- Joins reducer, motor and housing at a robot's shoulder. Datum: the reducer's output face, z = 0, z toward the motor; 270° is up.
- Reducer: output 228 mm across, twelve M12 on a 200 mm circle from 0°; its case, 250 mm across, turns from z = −5 down, inside a 280 × 15 mm lip seal.
- Motor: face at z = 60, pilot 114.3 mm, four M12 on a 200 mm circle from 45°.
- Aluminium housing: face at z = 20, bore 260 mm, twelve M10 on a 318 mm circle from 10°, an 8 mm pin at 175°.
- Two stop blocks on the rim, at 85° and 145°, each 76 × 40 mm with a 16 mm pin and two M12; each takes 45 kN, 33 mm above its seat.
- Drive peak: 7.2 kN m.
- Beside the motor, two M6 earth screws on a 238 mm circle, at 188° and 202°. In the rim, a 6 mm pin of the gauge that sets the axis's zero, at 205° and z = −12.
- The arm's hub, 318 mm across, turns from z = −22 down.
- Holds grease and purge air in; old grease must come out at the rim.
- 300 a year.

All but the holes and two flats is concentric, so the mount is turned from hollow bar, milled on the flats and drilled in a jig. It is C45 because each M12 screw presses 55 kN on a ring of 111 mm² under its head. That is 495 MPa, which this steel stands and aluminium does not.

One 114.3 mm bore centres the motor. A 3 mm recess centres the reducer, and a 259.85 mm spigot with an O-ring centres the whole in the housing. The reducer's screws are sunk 24 mm, to a 36 mm grip.

The rim is 344 mm across and 40 mm wide, as wide as a stop block. Two flats, 166 mm from the axis, seat the blocks. A blow gives 45 kN × 0.199 m = 9.0 kN m, and the housing joint holds 12 × 38 × 0.15 × 159 = 10.9 kN m.

A radial M14 hole lets out the old grease.

The stop blocks' four M12 holes are drilled only 24 mm deep, and threaded 21 mm with a bottoming tap, for screws that reach in 20 mm. At the usual 27.4 mm, the hole nearer each block's middle would break into the corner of the seal's seat, with an opening of about 2 × 1 mm, and let grease out. At 24 mm, a 2 mm wall is left.

The model, in CadQuery:

```python
"""Shoulder mount."""

import math
import cadquery as cq

RANGE = {"shoulder": (-80, 130)}
LEAD_IN = 0.5
PLAY, REDUCER_PLAY = 0.15, 0.1  # of the spigot in the housing's bore, and of the reducer in its recess
PITCH = {6: 1.0, 12: 1.75}
CORE = {6: 5.0, 12: 10.2}
CLEAR = {10: 11.0, 12: 13.5}
SINK = {10: 18.0, 12: 20.0}

GROOVE_DEPTH = 2.4
GROOVE_WIDTH = 4

PILOT = 114.3  # the motor's
CARRIER, REDUCER_SPIGOT, CARRIER_CIRCLE, CARRIER_SCREW = 228, 250, 200, 12
MOTOR_CIRCLE, MOTOR_SCREW = 200, 12
CASE_TOP = 5

OUTSIDE, SKIRT, FACE, SPIGOT, TOP, SEAL = 344, 20, 20, 260, 60, 280
CIRCLE, SCREW, FIRST = 318, 10, 10
PORT, OUTLET, GAUGE, EARTHS = 14, 229, 205, (188, 202)
PORT_PITCH, PORT_PLUG = 1.5, 10  # DIN 906: the thread's pitch and length

STOP_SCREW, STOP_BOLTS, STOP_DOWEL_AT = 12, (10, -26), -8
STOP_DOWEL = (16, 22)  # diameter, and depth sunk
STOP_OVERRUN = 2
STOP_THREAD, STOP_DRILL = 21, 24  # deep, for screws that reach in 20; a 2 mm wall is left to the seal's seat
STOP2_FLAT, STOP2_TURNS = 166, (43, 43)


def bore(d, depth, tap=None, thread=0):
    """A drill's cut below z = 0, with its point, and the thread's wider cut if it is tapped."""
    r = d / 2
    mouth = [(tap / 2, 1), (tap / 2, -thread), (r, -thread)] if tap else [(r, 1)]
    points = [(0, 1), *mouth, (r, -depth), (0, -depth - 0.3 * d)]
    return cq.Workplane("XZ").polyline(points).close().revolve(360, (0, 0, 0), (0, 1, 0)).val()


def tapped(m, thread, depth=None):
    return bore(CORE[m], depth or thread + 2.5 * PITCH[m], m, thread)


def drill(places, tool):
    """The tool at each of the places on a workplane."""
    return places.eachpoint(lambda at: tool.moved(at), True)


def radial(d, z, angle):
    """A workplane on a cylinder, its z pointing outward and its y up."""
    c, s = math.cos(math.radians(angle)), math.sin(math.radians(angle))
    return cq.Workplane(cq.Plane(origin=(d / 2 * c, d / 2 * s, z), xDir=(-s, c, 0), normal=(c, s, 0)))


pilot = PILOT / 2
recess = (CARRIER + REDUCER_PLAY) / 2
relief = (REDUCER_SPIGOT + 6) / 2
seal = SEAL / 2
outside = OUTSIDE / 2
spigot = (SPIGOT - PLAY) / 2
groove = FACE + 10

mount = (
    cq.Workplane("XZ")
    .polyline([
        (pilot, LEAD_IN), (pilot + LEAD_IN, 0),
        (recess, 0), (recess, -3 + LEAD_IN), (recess + LEAD_IN, -3),
        (relief, -3), (relief, -CASE_TOP + LEAD_IN), (relief + LEAD_IN, -CASE_TOP),
        (seal, -CASE_TOP), (seal, -SKIRT + LEAD_IN), (seal + LEAD_IN, -SKIRT),
        (outside - 2, -SKIRT), (outside, -SKIRT + 2),
        (outside, FACE - 1), (outside - 1, FACE),
        (spigot, FACE),
        (spigot, groove - GROOVE_WIDTH / 2), (spigot - GROOVE_DEPTH, groove - GROOVE_WIDTH / 2),
        (spigot - GROOVE_DEPTH, groove + GROOVE_WIDTH / 2), (spigot, groove + GROOVE_WIDTH / 2),
        (spigot, TOP - 1), (spigot - 1, TOP),
        (pilot + LEAD_IN, TOP), (pilot, TOP - LEAD_IN),
    ])
    .close()
    .revolve(360, (0, 0, 0), (0, 1, 0))
)

top = cq.Workplane("XY", origin=(0, 0, TOP))
below = cq.Workplane(cq.Plane(origin=(0, 0, -SKIRT), xDir=(1, 0, 0), normal=(0, 0, -1)))

# Carrier bolts from the top, and mount bolts from below
mount = (
    mount.copyWorkplane(top)
    .polarArray(CARRIER_CIRCLE / 2, 0, 360, 12)
    .cboreHole(CLEAR[CARRIER_SCREW], SINK[CARRIER_SCREW], TOP - 3 * CARRIER_SCREW)
)
mount = (
    mount.copyWorkplane(below)
    .polarArray(CIRCLE / 2, -FIRST, 360, 12)
    .cboreHole(CLEAR[SCREW], SINK[SCREW], SCREW + 2)
)

# Motor screws
mount = mount.cut(drill(top.polarArray(MOTOR_CIRCLE / 2, 45, 360, 4), tapped(MOTOR_SCREW, 2 * MOTOR_SCREW + 1)))

# Beside the motor, one for each wire
for angle in EARTHS:
    mount = mount.cut(drill(top.polarArray((SPIGOT - 22) / 2, angle, 360, 1), tapped(6, 11)))

# The dowel's hole in the face, a drill's size over the dowel, which only clocks it
face = cq.Workplane("XY", origin=(0, 0, FACE))
mount = mount.cut(drill(face.polarArray(CIRCLE / 2, FIRST + 165, 360, 1), bore(8.2, 9)))

# The grease's outlet, on the motor's side of the reducer, between the bolts near the top
port = bore(PORT - PORT_PITCH, (OUTSIDE - PILOT) / 2 + 1, PORT, PORT_PLUG + 3)
mount = mount.cut(drill(radial(OUTSIDE, PORT / 2 + 3, OUTLET), port))

# One of two holes across a joint, which take the pins of the mastering gauge when the axis stands at its zero
mount = mount.cut(drill(radial(OUTSIDE, 8 - SKIRT, GAUGE), bore(6, 6)))

# Flats for the stops, with their bolts and dowels
for a, way, turn in zip(RANGE["shoulder"], (-1, 1), STOP2_TURNS):
    seat = radial(2 * STOP2_FLAT, 0, a - 90 + way * (STOP_OVERRUN + turn))
    bolts = seat.pushPoints([(-way * x, 0) for x in STOP_BOLTS])
    dowel = seat.pushPoints([(-way * STOP_DOWEL_AT, 0)])
    mount = (
        mount.cut(seat.rect(200, 200).extrude(10))
        .cut(drill(bolts, tapped(STOP_SCREW, STOP_THREAD, STOP_DRILL)))
        .cut(drill(dowel, bore(*STOP_DOWEL)))
    )

result = mount
```
